This housing holds a wrist joint's gear in a robot link. Depths count from the joint's seam. The link has a 72 mm bore with a stop shoulder 20 mm deep, where it narrows to 69 mm. At 14 mm depth, four M4 screws point inward at ±60° and ±120°, and a dowel with flats 3 mm apart sits at +105° or −105°, depending on the link. A 30 × 55 × 10 mm crossed roller bearing ends 1.5 mm above the seam, under a cap with four M3 screws on a 64 mm circle, at 0°, 90°, 180° and 270°. A gear ring, 64 mm across and 5 mm thick, starts 20 mm deep, with four M3 screws at ±30° and ±150° and two 3 mm pins at 0° and 180°, all on a 57 mm circle. The motor's 64 mm spigot follows it. A 43 mm gear cup turns inside. Torque is 12 Nm. When the clutch slips it is 27 Nm and the gear's friction, together under the gear's momentary 55. Yearly need: 200.

Bearing, gear ring and motor must share one axis, so all their seats are turned in one piece of 6061. It is 29.4 mm long.

The bearing's bore is 55 mm and 9.9 mm deep, so the ring stands 0.1 mm proud and the cap clamps it. The 64 mm bore at the other end is 8 mm deep: 5 mm for the gear ring and 3 mm to centre the motor. Between them a 47.2 mm bore clears the cup by 2 mm.

Outside, 71.96 mm slips into the link. A step down to 68 mm passes the link's shoulder and leaves a narrow ledge that alone sets the depth. The radial M4 holes are 9 mm deep and stop 3.4 mm short of the inner bore.

Torque goes through the dowel, at 27 Nm some 750 N and at the limit of 55 Nm some 1530 N. Its keyway is 3.02 mm wide but 6 mm long along the axis, so it can't fight the ledge. There is one on each side, so the same housing fits either link.

The model, in build123d:

```python
"""Small gear housing."""

import math
from types import SimpleNamespace
from build123d import *

RADIAL_ANGLES = (60, -60, 120, -120)  # screws from a link into a drive
DOWEL_ANGLE = 105
LARGE_SEAT = SimpleNamespace(r=47, depth=25, lip_r=45, screw_z=17, screw=5, length=12, dowel=6, keyway=(5, 7, 7), head_r=50.8, counterbore=10.5, plate_z=10, window_r=40)
SMALL_SEAT = SimpleNamespace(r=36, depth=20, lip_r=34.5, screw_z=14, screw=4, length=10, dowel=4, keyway=(3, 6, 6), head_r=40.8, counterbore=8.5, plate_z=8, window_r=30)
LARGE = SimpleNamespace(
    name="Large", bearing=(25, 40, 13), lip=5, hub_r=28, seal_r=33, retainer_r=43.5, spoke=7, gear_r=42.5, cup_r=31.7, gear_z=(-25, -32), gear_circle=38.5, gear_screw=(4, 60),
    gear_angles=range(0, 360, 45), retainer_angles=range(0, 360, 60), boss=(20, 3), hub_circle=15, hub_screw=(5, 30), hub_angles=(18, 54, 126, 162, 198, 234, 306, 342), hub_pin=(6, 24),
    ring_pin_angles=(22.5, 202.5), stator=(21, 34.5, 30.5), magnet=(15, 20), lead_r=30, clutch_spring=(0.5, 0.7))
SMALL = SimpleNamespace(
    name="Small", bearing=(15, 27.5, 10), lip=3.5, hub_r=18, seal_r=22, retainer_r=32, spoke=4, gear_r=32, cup_r=21.6, gear_z=(-20, -25), gear_circle=28.5, gear_screw=(3, 40),
    gear_angles=(30, 150, 210, 330), retainer_angles=range(0, 360, 90), boss=(15, 2), hub_circle=11, hub_screw=(4, 25), hub_angles=(45, 135, 225, 315), hub_pin=(4, 18),
    ring_pin_angles=(0, 180), stator=(15.5, 25, 16.5), magnet=(11, 10), lead_r=22, clutch_spring=(0.35, 0.5))
for core in (LARGE, SMALL):
    core.cup_z = -core.bearing[2] - 2  # the flexspline's closed end
    core.foot_z = core.cup_z + core.lip  # the output bearing stands on the hub's lip
    core.top_z = core.foot_z + core.bearing[2]
    core.wall_z = core.gear_z[1] - 6.5  # the stator's seat
    core.end_z = core.wall_z - core.stator[2] - 2  # the motor housing's end
    core.back_z = core.end_z - 4  # the bearing disc's back
RING_PIN = (3, 10)
KEYWAY_CORNER, KEYWAY_PLAY = 1.3, 0.02
SLIP = 0.02
LEAD_IN = 0.5
NIP = 0.1  # each ring of an output bearing stands this proud of its seat, so that the screws clamp the ring


def polar(r, angle, *z):
    return (r * math.cos(math.radians(angle)), r * math.sin(math.radians(angle)), *z)


def frame(origin, x, z):
    return Plane(origin, x_dir=x, z_dir=z).location


def rod(start, along, r, length):
    return Solid.make_cylinder(r, length, Plane(start, z_dir=along))


def chamfered(corners):
    """An outline in which each corner with a third number is broken by that much."""
    out = []
    for before, corner, after in zip([corners[-1], *corners], corners, [*corners[1:], corners[0]]):
        for other in (before, after) if len(corner) == 3 else (None,):
            share = corner[2] / math.dist(corner[:2], other[:2]) if other else 0
            out.append(tuple(c + (o - c) * share for c, o in zip(corner[:2], other or corner)))
    return out


def shape(corners, plane=Plane.XY, radius=0):
    with BuildSketch(plane) as sketch:
        points = chamfered(corners)
        clockwise = sum(a[0] * b[1] - a[1] * b[0] for a, b in zip(points, points[1:] + points[:1])) < 0
        Polygon(*(points[::-1] if clockwise else points), align=None)
        if radius:
            fillet(sketch.vertices(), radius)
    return sketch.sketch


def half_section(corners):
    """The sketch of a turned piece from its corners (radius, z, chamfer)."""
    return shape(corners, Plane.XZ)


UP, DOWN = (0, 0, 1), (0, 0, -1)
PITCH = {2: 0.4, 2.5: 0.45, 3: 0.5, 4: 0.7, 5: 0.8, 6: 1, 8: 1.25}


def hole(at, along, d, depth, **more):
    return dict(at=tuple(at), along=tuple(along), d=d, depth=depth, **more)


def tapped(at, along, size, thread, depth=None, pitch=None):
    fine, pitch = {"pitch": pitch} if pitch else {}, pitch or PITCH[size]
    return hole(at, along, round(size - pitch + 0.001, 2 if size < 3 else 1), depth or thread + 3 * pitch, tap=size, tap_depth=thread, **fine)


def drills(holes):
    """What the holes take away; threads at their major diameter."""
    return [rod(h["at"], h["along"], h[d] / 2, h[depth]) for h in holes for d, depth in (("d", "depth"), ("tap", "tap_depth")) if d in h]


def turned(profile, holes=()):
    with BuildPart() as piece:
        revolve(half_section(profile), Axis.Z)
        if holes:
            add(drills(holes), mode=Mode.SUBTRACT)
    return piece.part


def seat_threads(seat, z, thread, depth):
    return [tapped(polar(seat.r, a, z), polar(-1, a, 0), seat.screw, thread, depth) for a in RADIAL_ANGLES]


def keyway_places(seat, z):
    return [frame(polar(seat.r, a, z), UP, polar(-1, a, 0)) for a in (DOWEL_ANGLE, -DOWEL_ANGLE)]


def keyways(seat, z, beyond=0):
    """One on each side: a link takes the one that it covers. The dowel has at least 0.5 of room each way along the axis, so only the shoulder sets the drive's depth."""
    width, length, depth = seat.keyway
    with BuildPart() as ways:
        with BuildSketch(*map(Plane, keyway_places(seat, z))):
            RectangleRounded(length, width + KEYWAY_PLAY, KEYWAY_CORNER)
        extrude(amount=depth + beyond)
    return ways.part.solids()


def ring_pin_holes(core, along, depth):
    return [hole(polar(core.gear_circle, a, core.gear_z[0]), along, RING_PIN[0], depth) for a in core.ring_pin_angles]


def gear_housing(core, seat):
    """Profile and holes: the output bearing's seat above, the rigid ring's pilot below."""
    outer, (top, foot), r, face, collar = core.bearing[1], core.gear_z, seat.r - SLIP, core.top_z - NIP, core.retainer_r + 2.5
    profile = [(outer, face, LEAD_IN), (collar, face, 0.3), (collar, 0), (r, 0, 0.3), (r, -seat.depth, LEAD_IN), (core.gear_r + 2, -seat.depth), (core.gear_r + 2, foot - 3, LEAD_IN), (core.gear_r, foot - 3, LEAD_IN),
               (core.gear_r, top), (core.cup_r + 2, top), (core.cup_r + 2, core.foot_z), (outer, core.foot_z)]
    holes = [tapped(polar(core.retainer_r, a, face), DOWN, 3, 7) for a in core.retainer_angles]
    holes += [tapped(polar(core.gear_circle, a, top), UP, core.gear_screw[0], 12 if core is LARGE else 7, 14 if core is LARGE else 8) for a in core.gear_angles]
    return profile, holes + ring_pin_holes(core, UP, RING_PIN[1] / 2 + 1) + seat_threads(seat, -seat.screw_z, *((9.5, 11) if seat is LARGE_SEAT else (7, 9)))


core = SMALL
seat = SMALL_SEAT

with BuildPart() as housing:
    add(turned(*gear_housing(core, seat)))
    add(keyways(seat, -seat.screw_z), mode=Mode.SUBTRACT)

result = housing.part
```
